Four of these conductors lie on an alumina plate, one in each quarter, and join diode chips to the terminals of a rectifier. From the plate's centre, each carries a terminal foot of about 8.4 x 8 mm under a post at (13.75, 13.75); the foot's outer edges lie at 16.75 mm in x and y, and the one at its free end has 3 mm corners. One of them also carries two 5 x 5 mm chips, at (5.2, 12.5) and (8, 5.2), each giving off 19.5 W. Current is 30 A RMS. Creepage must be at least 3.15 mm between conductors and to the earthed cup, which may sit 0.1 mm off centre in x and y. The cup's walls are 20.09 mm out with 5.6 mm corners; it bulges in at 7.41 mm radius about (±22.5, 0) and has a rib of 3.61 mm radius about (0, -22.5). Make 120,000 a year, preferably all alike.

Heat sets the thickness. In 1.5 mm of copper, heat from a 5 mm chip spreads at 45 degrees towards 8 mm square before it meets the alumina. The pad's inner edge cuts 0.45 mm off one side of that square, which leaves about 2.4 times the chip's area.

Creepage sets the outline. The inner edges stand 1.65 mm from the centre lines, so neighbours are 3.3 mm apart. The outer edges at 16.75 mm leave 3.3 mm to the wall. Near the bulge the pad steps back to 11.75 mm and returns on a 45 degree edge.

Two outer corners have 3 mm radii. With 1 mm they would come within about 2.6 mm of the rib and 2.8 mm of the cup's corner.

The bulges lie on one axis only, so neighbouring quarters need mirrored shapes. A flat blank gives both when turned over. It is stamped from copper strip and tumbled, so either face can lie on the ceramic.

The model, in OpenSCAD:

```openscad
// Conductor pad.

$fn = 96;

COPPER_T = 1.5;
PAD_GAP = 3.3;  // creepage is 3.15 or more, pad to pad and pad to cup
PAD_R = 1;
PAD_REACH = 16.75;
PAD_WAIST = 11.75;
PAD_SHOULDER = 4.5;
PAD_CORNER_R = 3;

// x, y, corner radius
PAD_CORNERS = [
    [PAD_GAP / 2, PAD_GAP / 2, PAD_R],
    [PAD_WAIST, PAD_GAP / 2, PAD_R],
    [PAD_WAIST, PAD_SHOULDER, PAD_R],
    [PAD_REACH, PAD_SHOULDER + PAD_REACH - PAD_WAIST, PAD_R],
    [PAD_REACH, PAD_REACH, PAD_CORNER_R],
    [PAD_GAP / 2, PAD_REACH, PAD_CORNER_R],
];

function xy(c) = [c[0], c[1]];
function unit(v) = v / norm(v);

// Arc of radius r, tangent to both sides of the corner p between a and b
function corner_arc(a, p, b, r) =
    let (
        u = unit(a - p),
        v = unit(b - p),
        half = acos(u * v) / 2,
        centre = p + unit(u + v) * r / sin(half),
        from = p + u * r / tan(half) - centre,
        start = atan2(from[1], from[0]),
        sweep = sign(cross(v, u)) * (180 - 2 * half),
        steps = ceil($fn * abs(sweep) / 360)
    )
    [for (i = [0 : steps])
        centre + r * [cos(start + sweep * i / steps), sin(start + sweep * i / steps)]];

module rounded_polygon(corners) {
    n = len(corners);
    polygon([
        for (i = [0 : n - 1])
            each corner_arc(
                xy(corners[(i + n - 1) % n]),
                xy(corners[i]),
                xy(corners[(i + 1) % n]),
                corners[i][2]
            )
    ]);
}

module pad() {
    linear_extrude(height = COPPER_T, center = true)
        rounded_polygon(PAD_CORNERS);
}

pad();
```
